- Last gear in the tilt drive of a hand-operated rotary table; a lock also grips it.
- Station 0 is the shoulder of the trunnion that carries it; count outwards.
- Trunnion: 55 mm, with its seat ending at 50.2 and a nut beyond. The 16 mm key stands 4 mm proud, with 29 mm of straight flank.
- Steel worm: single start, right-handed, normal module 2.5, pressure angle 20°, pitch diameter 35 mm, centred at 27.7, axes 107.7 mm apart. One turn must tilt the table 5°.
- Lock shoe: 14 mm across, centred at 7.5, pressing with 22 kN at 85 mm from the axis.
- Chamber: 192 mm across, from -0.3 to 52.7.
- Torque: 265 N m in use; 200 N × 0.11 m × 180 × 0.3 = 1,190 N m if the crank is forced against a stop.
- Greased. Our hobs cut only straight across; we have five-axis milling. 30 a year.

Five degrees a turn means 72 teeth. The wheel is then 188 mm across and clears the chamber by 2 mm.

The teeth are throated: they wrap round the worm and touch it along lines, where straight teeth would touch at points. Our hobs cannot cut that shape, so the blank is turned, the keyway broached and the teeth milled on five axes.

Beside the 22 mm wide teeth is a plain drum, 170 mm across and 16.7 mm long, just wide enough for the lock shoe. It gives 22,000 × 0.12 × 0.085 = 224 N m of hold without another part. A hub on the other side ends at 50.7, 0.5 mm past the seat, so the nut clamps the wheel.

A forced crank puts 1,190 / 0.09 = 13 kN on the teeth, so I use aluminium bronze. The key then presses with 43,000 / (29 × 4) = 370 MPa, against 83 MPa in use. That overload is still to be tested.

The part in FreeCAD (millimetres):

```python
"""Tilt wheel. Its axis is z, pointing outwards; the trunnion's shoulder, station 0 of the brief, is at z = 290.3."""

import math

import FreeCAD as App
import Part
from FreeCAD import Vector

KEYS = {15: (5, 5, 16, 3, 2.3), 16: (5, 5, 16, 3, 2.3), 20: (6, 6, 25, 3.5, 2.8), 48: (14, 9, 80, 5.5, 3.8), 55: (16, 10, 45, 6, 4.3)}
ORIGIN, AXIS = Vector(0, 0, 0), Vector(0, 0, 1)


class WormDrive:
    """A single-start, right-handed worm of pitch diameter d and its wheel; normal module, 20 degrees."""

    def __init__(self, module, teeth, d, shift=0):
        helix = math.asin(module / (d + 2 * shift * module))
        self.module, self.teeth, self.d = module, teeth, d
        self.radius = module * teeth / 2 / math.cos(helix)
        self.lead = math.pi * module / math.cos(helix)
        self.distance = self.radius + shift * module + d / 2
        self.worm_tip = d + 2 * module
        self.wheel_tip = 2 * (self.radius + (1.5 + shift) * module)
        self.throat = d / 2 - module


WHEEL_W = 22
BACKLASH = 0.12
WALL_X = 290
TILT_DRIVE, TILT_WORM_X = WormDrive(2.5, 72, 35), 318
DRUM_D = 170
DRUM_X = WALL_X + 0.3
TILT_BORE = 55
TILT_NUT_X = 341
TEETH_FROM = TILT_WORM_X - WHEEL_W / 2
TEETH_TO = TILT_WORM_X + WHEEL_W / 2
TILT_WHEEL = [(TILT_BORE, DRUM_X, 0.5), (DRUM_D, DRUM_X, 0.5), (DRUM_D, TEETH_FROM),
              (TILT_DRIVE.wheel_tip, TEETH_FROM), (TILT_DRIVE.wheel_tip, TEETH_TO),
              (84, TEETH_TO), (84, TILT_NUT_X, 1), (TILT_BORE, TILT_NUT_X, 0.5)]


def corners(outline):
    """A half section as (radius, station) points, with its chamfers."""
    plain, points = [(p[0] / 2, p[1]) for p in outline], []
    for k, (p, (_, _, *size)) in enumerate(zip(plain, outline)):
        sides = plain[k - 1], plain[(k + 1) % len(plain)]
        points += [tuple(a + (b - a) * size[0] / math.dist(p, q) for a, b in zip(p, q)) for q in sides] if size else [p]
    return points


def section(outline):
    points = [Vector(r, 0, z) for r, z in corners(outline)]
    return Part.Face(Part.makePolygon(points + points[:1]))


def keyway(shaft):
    width = KEYS[shaft][0]
    return Part.makeBox(shaft / 2 + KEYS[shaft][4], width, 1000, Vector(0, -width / 2, -500))


def worm_wheel(blank, drive, middle):
    """A throated wheel. Each plane across its axis cuts the worm in a rack, and the gap in that plane is what this rack rolls out."""
    slope, rise = math.tan(math.radians(20)), drive.lead / 2 / math.pi

    def flank(reach, height, side):
        r = math.hypot(reach, height)
        along = side * (drive.lead / 4 + BACKLASH / 2 - (r - drive.d / 2) * slope) + rise * math.atan2(height, reach)
        contact = (reach + drive.radius - drive.distance) / (side * slope * reach / r + rise * height / r ** 2)
        turn = App.Rotation(AXIS, math.degrees((along - contact) / drive.radius))
        return turn.multVec(Vector(drive.distance - reach, contact, middle + height))

    profiles = []
    for height in [k * (WHEEL_W + 1) / 4 for k in range(-2, 3)]:
        root = math.sqrt((drive.worm_tip / 2 + drive.module / 4) ** 2 - height ** 2)
        tip = max(math.sqrt(drive.throat ** 2 - height ** 2), drive.distance - drive.wheel_tip / 2) - 0.3
        left, right = [[flank(root + (tip - root) * k / 4, height, side) for k in range(5)] for side in (-1, 1)]
        curves = []
        for points in (left, right):
            curve = Part.BSplineCurve()
            curve.interpolate(points)
            curves.append(curve.toShape())
        profiles.append(Part.Wire([curves[0], Part.makeLine(left[-1], right[-1]), curves[1], Part.makeLine(right[0], left[0])]))
    gap = Part.makeLoft(profiles, True, False, False, 8)

    # Half a pitch of turn puts the seam of the blank in a gap
    half_pitch = 180 / drive.teeth
    throat = Part.makeTorus(drive.distance, drive.throat, Vector(0, 0, middle))
    wheel = blank.cut(throat).rotated(ORIGIN, AXIS, half_pitch)
    return wheel.cut([gap.rotated(ORIGIN, AXIS, (2 * k + 1) * half_pitch) for k in range(drive.teeth)])


blank = section(TILT_WHEEL).revolve(ORIGIN, AXIS, 360)
wheel = worm_wheel(blank, TILT_DRIVE, TILT_WORM_X)
wheel = wheel.cut(keyway(TILT_BORE))

result = wheel
Part.show(result)
```
